The wheels of a 0.8 kg indoor robot need a grippy tread that users can fit by hand and that stays on without glue.

The rim is 60.6 mm across and 7 mm wide. Round its middle runs a ridge 0.8 mm high, 2.4 mm wide at the crest and 3 mm at the foot. Once fitted, the tread should measure 70 mm across, give or take 0.5. A fixed part of the robot stands 5.6 mm inboard of the rim's middle plane.

Each wheel carries up to 4 N and must pull the robot up a 10 degree ramp, which takes a friction of about 0.35 on smooth floors. Annual quantity: 40,000.

Grip on a smooth floor and stretch over a ridge both call for a soft rubber. I press the tyre from silicone as a plain ring, 8 mm wide, which leaves 1.6 mm to the fixed part.

It holds by its own tension. The bore is moulded at 59.7 mm, so the rim stretches it by 1.5 %, and a groove inside fits over the ridge and stops it from creeping sideways. Stretching also pushes the tread out: √(34.75² + 30.3² - 29.85²) = 35.1 mm radius. I therefore mould the outside at 69.5 mm, and it measures 70.3 mm when fitted.

The tread has 150 cross grooves, 0.6 mm wide and 0.4 mm deep, and its edges are bevelled. The ring is soft enough to be stripped off the mould's core over the ridge that forms its groove. Grip on the ramp is to be tested.

The part in build123d (millimetres):

```python
"""Tyre."""

from functools import cache
from build123d import *

TYRE_D, TYRE_W, TYRE_SHOULDER = 70.0, 8.0, 1.3
TYRE_GRIP = 0.45  # its bore is moulded this much under the rim's radius
TYRE_UNDERSIZE = 0.25  # on the tread's radius as moulded, since it grows when it is stretched on
TREAD_COUNT, TREAD_W, TREAD_DEPTH = 150, 0.6, 0.4
RIM_R = 30.3
RIM_W = 7.0
RIDGE_H, RIDGE_W = 0.8, 2.4  # keeps the tyre on the rim


@cache
def make_tyre():
    """Ribbed silicone ring, as moulded; it is stretched over the rim, whose ridge lies in its groove."""
    radius, half, bore = TYRE_D / 2 - TYRE_UNDERSIZE, TYRE_W / 2, RIM_R - TYRE_GRIP
    with BuildPart() as tyre:
        with BuildSketch(Plane.XZ):
            with BuildLine():
                Polyline((bore + RIDGE_H, 0), (bore + RIDGE_H, RIDGE_W / 2), (bore, RIDGE_W / 2 + 0.3), (bore, RIM_W / 2 - 0.4), (RIM_R - 0.06, RIM_W / 2))
                ThreePointArc((RIM_R - 0.06, RIM_W / 2), (RIM_R + 1.8, half), (radius - 0.7, half - 0.7))
                Polyline((radius - 0.7, half - 0.7), (radius, half - TYRE_SHOULDER), (radius, 0))
                mirror(about=Plane.XZ)
            make_face()
        revolve(axis=Axis.Z)
        with PolarLocations(radius, TREAD_COUNT, -90 + 180 / TREAD_COUNT):
            Box(2 * TREAD_DEPTH, TREAD_W, TYRE_W - 1.6, mode=Mode.SUBTRACT)
    return tyre.part


result = make_tyre()
```
